A mopping robot's water tank slides out of its tail. This is the lower half; a top half is welded on at z = 62 and will copy its rim. x is from the centre line, y back from the robot's centre, z up from the floor.

- The deck is at z = 45.6. Side guides stand at x = 78.3 and -78.3, up to z = 58, and stops at y = 87.1.
- Above the guides, the walls of the robot's shell start at z = 62. They stand 82 mm from the centre line at y = 104 and 84 mm at y = 122, and must keep the tank from lifting.
- A 4 mm spigot enters from the front at x = -60, z = 52, and reaches y = 93. Its valve grommet needs a 7 mm hole in a 2.4 mm wall.
- The filler plug needs a 9 mm hole in the same wall at x = 48, z = 54.
- The rear face continues the robot's glossy side wall, at y = 163 on the centre line, across a gap about 175 mm wide.
- Water can stand up to z = 70 in the top half. At least 80 ml must lie above the spigot.
- The axle is at y = -6, and water must not tip the robot back.
- 60,000 a year.

Water at the very tail would lift the nose, so I split the part in two. A box holds the water at the front, from y = 87.3 to 128, and an empty skin behind it completes the robot's outline.

The box is 156 mm wide between the guides, with 2.4 mm walls and a 2 mm floor. Inside it is 151 x 36 mm. Between the spigot and z = 70 that gives 151 x 36 x 18 = 98 ml. About 20 ml below the spigot cannot be drawn off.

PC-ABS takes a gloss and welds ultrasonically to a top of the same plastic. A tongue, 1.2 mm high, runs round the rim and finds the top before welding. Two flat rims would not weld tight, so a ridge 0.4 mm high and 0.8 mm wide runs all round the box, on the 1.25 mm ledge outside the tongue, and melts into the weld. The top's own rim stays flat there. The outer skin is 2.2 mm thick, and two webs tie it to the box. The webs are up to 2.4 mm thick, which would leave sink marks in the gloss, so about 5 mm short of the skin they step down to 1.1 mm, half its thickness. Necks so thin freeze before the skin is packed, so the skin has a gate of its own, on its inner face. A small tab stands on each side of the box. It passes over the guide and, with 0.2 mm of play, under the shell's wall, which keeps the tank down.

The box is drafted, so the core draws upward. One slide from the front forms both holes.

The part in CadQuery (millimetres):

```python
"""Tank tub."""

import math
import cadquery as cq

DRAFT = 0.6
THIN = 2.0
PLAY = 0.3
FAR = 200
HALF, SIDE_R, CORNER_R, Z_WAIST, FLANK_LEAN = 164, 290, 126, 41, 3.5
Z_TOP = 78
BAY_FRONT, BAY_R, BAY_X, BAY_MOUTH = 58.7, 38, 43, (86, 180)
MOUTH_R = 5
TUB_HALF = 78
TUB_FRONT = 87
TUB_REAR = 128
Z_TUB = (45.8, 62)
FILL = (48, 54)
FILL_D = 9
VALVE = (-60, 52)
VALVE_D = 7


def tan(angle):
    return math.tan(math.radians(angle))


def polar(radius, angle, about=(0, 0)):
    return (about[0] + radius * math.cos(math.radians(angle)), about[1] + radius * math.sin(math.radians(angle)))


def arc(centre, radius, start, end, z):
    return cq.Edge.makeThreePointArc(*(cq.Vector(*polar(radius, a, centre), z) for a in (start, (start + end) / 2, end)))


def plan(inset, z):
    """A square with bowed sides and round corners."""
    sin45 = math.sin(math.radians(45))
    span = 45 - math.degrees(math.asin((SIDE_R - HALF) * sin45 / (SIDE_R - CORNER_R)))  # half the angle of a side arc
    corner_at = (SIDE_R - CORNER_R) * math.sin(math.radians(span)) / sin45
    edges = []
    for turn in (0, 90, 180, 270):
        edges.append(arc(polar(SIDE_R - HALF, turn + 180), SIDE_R - inset, turn - span, turn + span, z))
        edges.append(arc(polar(corner_at, turn + 45), CORNER_R - inset, turn + span, turn + 90 - span, z))
    return cq.Wire.assembleEdges(edges)


def flank(z):
    """The inset of the side wall at a height."""
    return (z - Z_WAIST) * tan(FLANK_LEAN)


def hull(inset, z0, z1):
    """The body inside the leaning side wall."""
    return cq.Workplane(obj=cq.Solid.makeLoft([plan(flank(z) + inset, z) for z in (z0, z1)], True))


def tub_block(inset, z0, z1, draft=DRAFT):
    """The tub's outline extruded from z0, where it has its size, to z1, narrowing by the draft."""
    y0, y1 = TUB_FRONT + PLAY, TUB_REAR
    outline = cq.Sketch().rect(2 * (TUB_HALF - inset), y1 - y0 - 2 * inset).vertices().fillet(6 - inset)
    return cq.Workplane("XY", origin=(0, (y0 + y1) / 2, z0)).placeSketch(outline).extrude(z1 - z0, taper=draft)


TAB_Y, TANK_WALL = (104, 122), 2.4
WEB_X, NECK_Y, NECK_T = TUB_HALF - TANK_WALL / 2, 144, 1.1  # the webs between box and skin, and their thin ends


def web(width, y0, y1):
    """A pair of drafted webs, one on each side."""
    return (
        cq.Workplane("XY", origin=(0, (y0 + y1) / 2, high))
        .pushPoints([(WEB_X, 0), (-WEB_X, 0)])
        .rect(width, y1 - y0)
        .extrude(low - high, taper=DRAFT)
    )


def tank_hole(place, d):
    return cq.Workplane("XZ", origin=(place[0], TUB_FRONT - 1, place[1])).circle(d / 2).extrude(-TANK_WALL - 2)


low, high = Z_TUB

# the sides of the bay, tangent to its front and mouth corners
bay_corner = (BAY_X, BAY_FRONT + BAY_R)
dx, dy = BAY_MOUTH[0] - bay_corner[0], BAY_MOUTH[1] - bay_corner[1]
normal = math.degrees(math.atan2(dy, dx) - math.acos((BAY_R - MOUTH_R) / math.hypot(dx, dy)))
(x0, y0), (x1, y1) = polar(BAY_R - 0.15, normal, bay_corner), polar(MOUTH_R - 0.15, normal, BAY_MOUTH)
bay = (
    cq.Workplane("XY", origin=(0, 0, Z_TOP + 1))
    .polyline([(-x0, y0), (x0, y0), (x1, y1), (-x1, y1)])
    .close()
    .extrude(low - 1 - (Z_TOP + 1), taper=DRAFT)
)

inside = (
    hull(2.2, low, high)
    .cut(web(TANK_WALL, TUB_REAR - 8, NECK_Y))
    .cut(web(NECK_T, TUB_REAR, FAR))  # half the skin's thickness, against sink marks
)
tub = hull(0, low, high).intersect(bay).cut(inside)
tub = tub.union(tub_block(0, high, low))

# the step that finds the top on the tub for welding
tub = tub.union(tub_block(1.25, high, high + 1.2, draft=0))

# the ridge that melts into the weld
ridge_lean = math.degrees(math.atan2(0.35, 0.4))
ridge = tub_block(0.2, high, high + 0.4, draft=ridge_lean).cut(tub_block(0.65, high + 0.4, high, draft=ridge_lean))
tub = tub.union(ridge)

tub = tub.cut(tub_block(TANK_WALL, high + 1.2, low + THIN))

tab_x = TUB_HALF + (6.5 - 1) / 2
tabs = (
    cq.Workplane("XY", origin=(0, sum(TAB_Y) / 2, high - 2.4))
    .pushPoints([(tab_x, 0), (-tab_x, 0)])
    .rect(7.5, TAB_Y[1] - TAB_Y[0])
    .extrude(2.2)
    .edges("|Z")
    .fillet(1)
)
tub = tub.union(tabs)

tub = tub.cut(tank_hole(FILL, FILL_D)).cut(tank_hole(VALVE, VALVE_D))

result = tub
```
